- Collects the earth connections of a transformer on the floor tray of its case.
- Four M10 bolts rise through the tray in one line, 60 mm apart. Datum: the first bolt.
- At 0 and 180 mm sit cable lugs 20 mm wide. Each has a heel that hangs 4 mm down, starting 12.8 mm behind the bolt; it should catch the bar's edge so that the lug can't turn.
- At 60 mm lies a copper strap 40 mm wide, and at 120 mm a tinned copper ring lug with a 19 mm palm.
- Air slots begin 28 mm behind the bolt line and must not be covered. The tray's front lip stands 29.5 mm in front of it.
- Fault current: 5.1 kA for up to 1 s.
- Indoors; 3,000 a year.

The lugs' heels fix most of the section. A 25 mm wide bar has its edge 12.5 mm from the bolts, 0.3 mm short of the heel, which then stops the lug from turning. At 6 mm thick it leaves 2 mm between the heel and the tray.

Aluminium 6101-T6 carries the fault easily. At a bolt hole 14 × 6 = 84 mm² remains, so 5.1 kA is 61 A/mm² and heats the bar by roughly 50 K in one second. Copper would cost more for no benefit here.

The bar is 220 mm long, 20 mm past each end bolt, with four 11 mm holes. It is cropped and punched from stock flat, then deburred so that the lugs lie flat. Tin plating protects the joints where copper lies on aluminium.

The model, in CadQuery:

```python
"""Earth bar. x = 0 is its left end, 20 mm before the first bolt; y = 0 is the bolt line, and z = 0 the underside."""

import cadquery as cq

LIMB_PITCH = 180
BLOCK_X = 50
BAR_W = 25
BAR_T = 6
BOND_X = LIMB_PITCH - BLOCK_X  # the strap's bolt lies this far to the left of the transformer's middle
EARTH_PITCH = 60
EARTH_X = [-BOND_X + k * EARTH_PITCH for k in range(-1, 3)]  # the bolts of a cable lug, the strap, the ring lug and a cable lug, from the transformer's middle
STRAP_W = 40
CLEAR = {6: 6.6, 10: 11}
EARTH_BAR_HOLES = [(x - EARTH_X[0] + STRAP_W / 2, CLEAR[10]) for x in EARTH_X]
length = EARTH_X[-1] - EARTH_X[0] + STRAP_W
holes = EARTH_BAR_HOLES
thickness = BAR_T

bar = cq.Workplane("XY").box(length, BAR_W, thickness, centered=(False, True, False))
for x, d in holes:
    bar = bar.cut(cq.Workplane("XY").center(x, 0).circle(d / 2).extrude(thickness))

result = bar
```
